Two of these hang a sheet-metal battery guard under a robot's deck, one at its side and one at its end. The deck's flat underside offers two M4 holes or slots 16 mm apart, on a line 24 mm from the face of the guard's upright flange. That flange is 2 mm thick and has two 4.8 mm holes, also 16 mm apart, 8 mm below the deck. Guard and battery together weigh about 0.4 kg and get knocked about in classrooms. Customers may reuse the part with building parts on an 8 mm hole grid. 2,000 a year.

A right angle between two flat faces is a stock shape, so I saw 24 mm lengths from 30 x 30 x 3 mm 6061-T6 angle and drill them. That needs no bending or tooling, and 3 mm is ample for 0.4 kg.

Each leg has nine 4.3 mm holes, three by three on the 8 mm grid, the rows 8, 16 and 24 mm from the heel. Both legs are alike, so either can go against the deck, and customers can reuse the bracket.

The deck screws use the 24 mm row, which keeps their nuts out of the corner. The guard's screws use the 8 mm row. A 7.6 mm screw head there clears the other leg by 1.2 mm. The outer rows are 4 mm from the sawn edges, which leaves 1.85 mm of metal beside each hole.

The part in FreeCAD (millimetres):

```python
"""Angle bracket, drawn upside down: z = 0 is the face against the deck, x = 0 the face against the guard."""

import FreeCAD as App
import Part
from FreeCAD import Vector

GRID = 8
M4_HOLE = 4.3
ANGLE_LEG, ANGLE_W, ANGLE_T = 30, 24, 3  # stock angle
ANGLE_HOLES = [(GRID * i, GRID * j) for i in (1, 2, 3) for j in (-1, 0, 1)]

corner = Vector(0, -ANGLE_W / 2, 0)
bracket = Part.makeBox(ANGLE_LEG, ANGLE_W, ANGLE_T, corner)
bracket = bracket.fuse(Part.makeBox(ANGLE_T, ANGLE_W, ANGLE_LEG, corner)).removeSplitter()

holes = []
for a, y in ANGLE_HOLES:
    holes.append(Part.makeCylinder(M4_HOLE / 2, ANGLE_T, Vector(a, y, 0), Vector(0, 0, 1)))
    holes.append(Part.makeCylinder(M4_HOLE / 2, ANGLE_T, Vector(0, y, a), Vector(1, 0, 0)))
bracket = bracket.cut(holes)

result = bracket
Part.show(result)
```
